Three a year are needed of this rear half of an infrared transmitter's case, which stands on a toy-brick shelf. Measure from the joint with the front half, at the middle of the sole; x points to the rear.

- The front half is 58 mm wide and 96 mm high at the joint. Its tongues reach to x = 1.6 mm, at y = ±26 to ±27 and z = 20 to 76 mm. Two half-round tabs of 2.2 mm radius stand out at the roof, at y = ±24 mm.
- The circuit board's rear face is at x = 5.0 mm, with screw holes at y = ±16, z = 12 and 82 mm. Screws are 2.2 x 9.5 mm and need 5 mm of bite beyond the 1.6 mm board.
- A USB socket, 13.2 x 5.7 mm, is centred at z = 10 mm, with its mouth at x = 21 mm. Plugging in pushes with up to 35 N.
- Gaps between the shelf's 4.8 mm studs lie at x = 15, y = ±24 mm.
- A brick block stands at x = 23.1 mm, up to z = 27 mm. A gap in it lets the plug through, between y = ±16 mm and up to z = 17.5 mm.

The screws close the case and clamp the board in one go. Four bosses reach in to the board's rear face at x = 5.0 mm. The screw heads sit at x = 7 mm, at the bottom of open tunnels. Each screw then passes 2 mm of boss and 1.6 mm of board, and has 5.9 mm left for the front half. A push on the plug goes through the board into the front half's bosses, not into this wall.

The USB opening is 13.8 x 6.3 mm, 0.3 mm clear all round. Notches at the crown leave 0.3 mm round the front's tabs. The lower part bulges to about 22.5 mm, just short of the brick block, which then backs the tower when the plug is pulled. Two tubes grip the shelf's studs.

Most walls are 1.8 mm. A shallow step marks off the bulge, and a hump stands above it. It is printed in PA12 with its joint level.

The model, in FreeCAD:

```python
"""Tower back."""

import math

import FreeCAD as App
import Part
from FreeCAD import Vector

PITCH = 8
STUD_D = 4.8
STUD_H = 1.7
SQUEEZE = 0.03  # grip on the studs
PLAY = 0.2  # where a piece only locates another
LEAD_IN = 0.3
DRAFT = 0.6
SCREW_CLEAR = 2.5
SCREW_SEAT = 4.6
BOARD = 1.6
TOWER_X = 81
TOWER_H = 96
TOWER_Y = 29
TOWER_WALL = 1.8
TOWER_HIP = [(21, 0), (22.5, 26), (21.5, 52)]
TOWER_BACK = [(17.5, 52.5), (13, 76), (7.5, TOWER_H)]
HIP_SEAM, HIP_STEP = [(16, -1), (17.6, 26), (17.4, 53)], 0.4  # the line where the hip leaves the sides; a step for a groove
CROWN_TABS, CROWN_TAB_D = [(0, -24), (0, 24)], 4.4  # half-round tabs of the front, which lie in notches of the back
TOWER_HUMP, TOWER_HUMP_Y = [(20.2, 50), (18.8, 62), (16.2, 75)], 19
TOWER_BOARD_X = 3.4
TOWER_SCREWS, TOWER_SCREW_X = [(y, z) for z in (12, 82) for y in (-16, 16)], 7
TOWER_PORT_Z, TOWER_TUBES_X, TOWER_TUBES_Y = 10, (9 * PITCH - TOWER_X, 12 * PITCH - TOWER_X), 3 * PITCH
USB_W = 12
USB_H = 4.5
USB_SKIN = 0.6
USB_MID = USB_H / 2 + USB_SKIN


def rectangle(x, y0, y1, z0, z1, radius=0):
    """A wire across the x axis, with round corners if there is a radius."""
    if radius <= 0:
        return Part.makePolygon([Vector(x, y, z) for y, z in ((y0, z0), (y1, z0), (y1, z1), (y0, z1), (y0, z0))])
    corners = [
        (y1 - radius, z0 + radius, -90),
        (y1 - radius, z1 - radius, 0),
        (y0 + radius, z1 - radius, 90),
        (y0 + radius, z0 + radius, 180),
    ]
    arcs = []
    for y, z, angle in corners:
        turns = [math.radians(angle + turn) for turn in (0, 45, 90)]
        arcs.append([Vector(x, y + radius * math.cos(a), z + radius * math.sin(a)) for a in turns])
    edges = []
    for before, arc in zip(arcs[-1:] + arcs[:-1], arcs):
        edges.append(Part.LineSegment(before[2], arc[0]).toShape())
        edges.append(Part.Arc(*arc).toShape())
    return Part.Wire(edges)


def block(y0, y1, z0, z1, start, end, draft=0, radius=0):
    """A block from start to end along x. It narrows on the way by the draft."""
    if not draft:
        return Part.makeBox(end - start, y1 - y0, z1 - z0, Vector(start, y0, z0))
    inset = (end - start) * math.tan(math.radians(draft))
    wide = rectangle(start, y0, y1, z0, z1, radius)
    narrow = rectangle(end, y0 + inset, y1 - inset, z0 + inset, z1 - inset, radius - inset)
    return Part.makeLoft([wide, narrow], True, True)


def pegs(points, d, start, end, draft=0):
    """Round pegs or holes along x from start to end, with a draft."""
    length = abs(end - start)
    way = Vector(math.copysign(1, end - start), 0, 0)
    r = d / 2 - length * math.tan(math.radians(draft))
    if draft:
        return [Part.makeCone(d / 2, r, length, Vector(start, y, z), way) for y, z in points]
    return [Part.makeCylinder(r, length, Vector(start, y, z), way) for y, z in points]


def side_view(*runs):
    """A closed profile through runs of points (x, z), as a solid across the tower: a run of three or more is a smooth curve."""
    runs = [[Vector(x, -TOWER_Y - 1, z) for x, z in run] for run in runs]
    edges = []
    for run, following in zip(runs, runs[1:] + runs[:1]):
        if len(run) > 2:
            curve = Part.BSplineCurve()
            curve.interpolate(run)
            edges.append(curve.toShape())
        elif len(run) == 2:
            edges.append(Part.LineSegment(*run).toShape())
        edges.append(Part.LineSegment(run[-1], following[0]).toShape())
    return Part.Face(Part.Wire(edges)).extrude(Vector(0, 2 * TOWER_Y + 2, 0))


def shifted(run, dx, dz=0):
    return [(x + dx, z + dz) for x, z in run]


def tower_hull(less=0):
    """The back half from outside, or with `less` its hollow. The sole is flat."""
    hull = block(less - TOWER_Y, TOWER_Y - less, less - 0.5, TOWER_H - less, 0, 25, 1, radius=0.4 if less else 1.2)
    if not less:
        hull = hull.cut(Part.makeBox(60, 2 * TOWER_Y + 2, 5, Vector(-30, -TOWER_Y - 1, -5)))
    body = side_view(shifted(TOWER_HIP, -less, -less), shifted(TOWER_BACK, -less, -less), [(-1, TOWER_H), (-1, -less)])
    hump = block(less - TOWER_HUMP_Y, TOWER_HUMP_Y - less, TOWER_HUMP[0][1] - 4, TOWER_HUMP[-1][1] - less, 8, 24, 2)
    hump = hump.common(side_view(
        shifted(TOWER_HUMP, -less),
        [(8, TOWER_HUMP[-1][1]), (8, TOWER_HUMP[0][1] - 4)],
        [(TOWER_HUMP[0][0] - less, TOWER_HUMP[0][1] - 4)],
    ))
    return hull.common(body.fuse(hump).removeSplitter())


def tower_tubes(x):
    """Two tubes that reach down between the shelf's studs."""
    r, tip = (PITCH * math.sqrt(2) - STUD_D + SQUEEZE) / 2, LEAD_IN / 2
    tubes = []
    for y in (-TOWER_TUBES_Y, TOWER_TUBES_Y):
        tube = Part.makeCylinder(r, STUD_H - tip, Vector(x, y, tip - STUD_H))
        tube = tube.fuse(Part.makeCone(r - tip, r, tip, Vector(x, y, -STUD_H)))
        tube = tube.cut(Part.makeCylinder((STUD_D - 0.4) / 2, STUD_H, Vector(x, y, -STUD_H)))
        tubes.append(tube.removeSplitter())
    return tubes


def make_tower_back():
    room = tower_hull(TOWER_WALL)
    room = room.cut(pegs(TOWER_SCREWS, SCREW_SEAT + 2.8, 25, TOWER_BOARD_X + BOARD, DRAFT))

    back = tower_hull().cut(room)
    back = back.cut(pegs(TOWER_SCREWS, SCREW_SEAT, TOWER_SCREW_X, 25, -DRAFT))
    back = back.cut(pegs(TOWER_SCREWS, SCREW_CLEAR, 0, TOWER_SCREW_X))
    back = back.cut(block(-USB_W / 2 - 0.9, USB_W / 2 + 0.9, TOWER_PORT_Z - USB_MID - 0.3, TOWER_PORT_Z + USB_MID + 0.3, 15, 25))
    for x, y in CROWN_TABS:
        back = back.cut(Part.makeCylinder((CROWN_TAB_D + 3 * PLAY) / 2, 2 * TOWER_WALL, Vector(x, y, TOWER_H - 2 * TOWER_WALL)))
    groove = side_view(HIP_SEAM, [(25, HIP_SEAM[-1][1]), (25, HIP_SEAM[0][1])])
    groove = groove.cut(block(HIP_STEP - TOWER_Y, TOWER_Y - HIP_STEP, -5, TOWER_H, 0, 26, 1))
    back = back.cut(groove)
    return back.multiFuse(tower_tubes(TOWER_TUBES_X[1])).removeSplitter()


result = make_tower_back()
Part.show(result)
```
